Design the fixed post of a telescopic table column. Datum: the column's axis at the post's foot; x points away from the bed.

- Foot: four M6 screws from below at x = ±15, y = ±24, reaching 17 mm in.
- A 40 mm gas spring stands inside on the axis, on an 8 mm cross pin along y, 16 mm up, loaded with 664 N. Its body ends 572 mm above the foot; from there up there is only its 10 mm rod.
- The sliding tube's bore has a round seat of 24.4 mm radius centred at x = -21, side faces at y = ±33.4 and a back face at x = 29.4. Pads 3 mm thick, with 0.2 mm play on each face, run between.
- Two rollers, 30 x 9 mm, run on tracks at x = 28, on a 10 mm axle as near the top as possible. Pad and rollers each carry 1.9 kN.
- A guide piece is fixed on top by two 4.2 mm tapping screws at x = -15, y = ±24. It needs 6.5 mm with its screw heads.
- Nothing may pass 604 mm above the foot.
- 2,000 a year.

Because the pads slide along most of its length, the section must be constant and smooth: a 6063 extrusion. Its outside follows the bore less 3.4 mm, which gives a nose of 21 mm radius, sides at ±30 mm and a narrow spine at the back. Walls are 2.5 mm, and 3.5 mm at nose and spine, where the pads press.

Four screw ports run lengthwise and stay clear of the spring. Drilled out and tapped M6 at the foot, they take the base screws; left at 3.3 mm at the top, the front two take the tapping screws. At 597 mm the tube is as long as the room allows, which keeps the most overlap when the column is raised.

A bay 32 mm deep is milled into the back of the head for the rollers. The side walls remain and hold the axle, 9 mm from the top. Each wall takes about 945 N on 10 x 2.5 mm, or 38 MPa.

CAD program (FreeCAD, mm):

```python
"""Inner tube."""

from math import atan2, degrees
import FreeCAD as App
import Part
from FreeCAD import Vector

WALL, DIE_R = 2.5, 0.5
NOSE_WALL = 3.5
INNER_L, INNER_X, INNER_Y, INNER_R = 597, 42, 60, 3
NOSE_X, NOSE_D, SPINE_X, SPINE_W = -21, 42, 26, 30
TRACK_X = 28
PORT_D = 3.3
PORT_BOSS = 10
PORT_SLOT = 2
PORT_THREAD = 20
PORT_DEPTH = 24
INNER_PORTS = [(x, y) for x in (-15, 15) for y in (-24, 24)]
FOOT_PIN_D = 8
FOOT_PIN_Z = 16
PIN_PLAY = 0.2
ROLLER_D = 30
ROLLER_DROP = 9
AXLE_HOLE = 10.1
BAY_X = 8
BAY_H = 32
BAY_R = 6.5
BAY_W = INNER_Y - 2 * WALL
AXLE_X = TRACK_X - ROLLER_D / 2

X_AXIS = Vector(1, 0, 0)
Z_AXIS = Vector(0, 0, 1)


def edges_along(body, axis):
    return [e for e in body.Edges if abs(e.tangentAt(e.FirstParameter).dot(axis)) > 0.999]


def sharp(body):
    """The upright edges of a body that are not rounded yet."""
    def is_corner(edge):
        center = edge.CenterOfMass
        faces = body.ancestorsOfType(edge, Part.Face)
        normals = [f.normalAt(*f.Surface.parameter(center)) for f in faces]
        return degrees(normals[0].getAngle(normals[-1])) > 5

    return [e for e in edges_along(body, Z_AXIS) if is_corner(e)]


def bar(length, width, radius, x=0):
    """A full-length bar with rounded corners."""
    body = Part.makeBox(length, width, INNER_L, Vector(x - length / 2, -width / 2, 0))
    return body.makeFillet(radius, edges_along(body, Z_AXIS))


def nose(width):
    """A full-length bar with a round front, from the nose back to x = 0."""
    r = width / 2
    front_left, front_right = Vector(NOSE_X, r, 0), Vector(NOSE_X, -r, 0)
    back_right, back_left = Vector(0, -r, 0), Vector(0, r, 0)
    outline = Part.Wire([
        Part.Arc(front_left, Vector(NOSE_X - r, 0, 0), front_right).toShape(),
        Part.LineSegment(front_right, back_right).toShape(),
        Part.LineSegment(back_right, back_left).toShape(),
        Part.LineSegment(back_left, front_left).toShape(),
    ])
    return Part.Face(outline).extrude(Vector(0, 0, INNER_L))


def at_port(shape, x, y):
    """Move a shape to a port, with its +x side toward the axis of the tube."""
    return shape.rotated(Vector(0, 0, 0), Z_AXIS, degrees(atan2(-y, -x))).translated(Vector(x, y, 0))


def extrusion(outline, hollow, ports):
    """A hollow section with screw ports that open toward its axis, and rounded corners."""
    reach = PORT_BOSS / 2 + 1
    boss = Part.makeCylinder(PORT_BOSS / 2, INNER_L)
    core = Part.makeCylinder(PORT_D / 2, INNER_L)
    slot = Part.makeBox(reach, PORT_SLOT, INNER_L, Vector(0, -PORT_SLOT / 2, 0))
    body = outline.cut(hollow).fuse([at_port(boss, x, y) for x, y in ports])
    body = body.cut([at_port(s, x, y) for x, y in ports for s in (core, slot)]).removeSplitter()
    return body.makeFillet(DIE_R, sharp(body))


def inner_tube():
    outline = bar(INNER_X, INNER_Y, INNER_R).fuse([
        bar(SPINE_X, SPINE_W, INNER_R, SPINE_X / 2),
        nose(NOSE_D),
    ]).removeSplitter()
    nose_end = Part.makeBox(NOSE_WALL, NOSE_D, INNER_L, Vector(NOSE_X - NOSE_D / 2, -NOSE_D / 2, 0))
    hollow = bar(INNER_X - 2 * WALL, INNER_Y - 2 * WALL, INNER_R - WALL).fuse([
        bar(2 * (SPINE_X - NOSE_WALL), SPINE_W - 2 * NOSE_WALL, 1.5),
        nose(NOSE_D - 2 * WALL),
    ]).cut(nose_end).removeSplitter()
    return extrusion(outline, hollow, INNER_PORTS)


def tapped_port():
    """An M6 thread and its core hole, up from z = 0."""
    return Part.makeCylinder(3, PORT_THREAD).fuse([
        Part.makeCylinder(2.5, PORT_DEPTH),
        Part.makeCone(2.5, 0, 1.5, Vector(0, 0, PORT_DEPTH)),
    ]).removeSplitter()


def cross_hole(x, z, diameter):
    return Part.makeCylinder(diameter / 2, 2 * INNER_Y, Vector(x, INNER_Y, z), Vector(0, -1, 0))


tube = inner_tube()
for x, y in INNER_PORTS:
    tube = tube.cut(at_port(tapped_port(), x, y))
tube = tube.cut(cross_hole(0, FOOT_PIN_Z, FOOT_PIN_D + PIN_PLAY))

bay = Part.makeBox(SPINE_X, BAY_W, 2 * BAY_H, Vector(BAY_X, -BAY_W / 2, INNER_L - BAY_H))
bay = bay.makeFillet(BAY_R, edges_along(bay, X_AXIS))
tube = tube.cut(bay).removeSplitter()
tube = tube.cut(cross_hole(AXLE_X, INNER_L - ROLLER_DROP, AXLE_HOLE))

result = tube.removeSplitter()
Part.show(result)
```
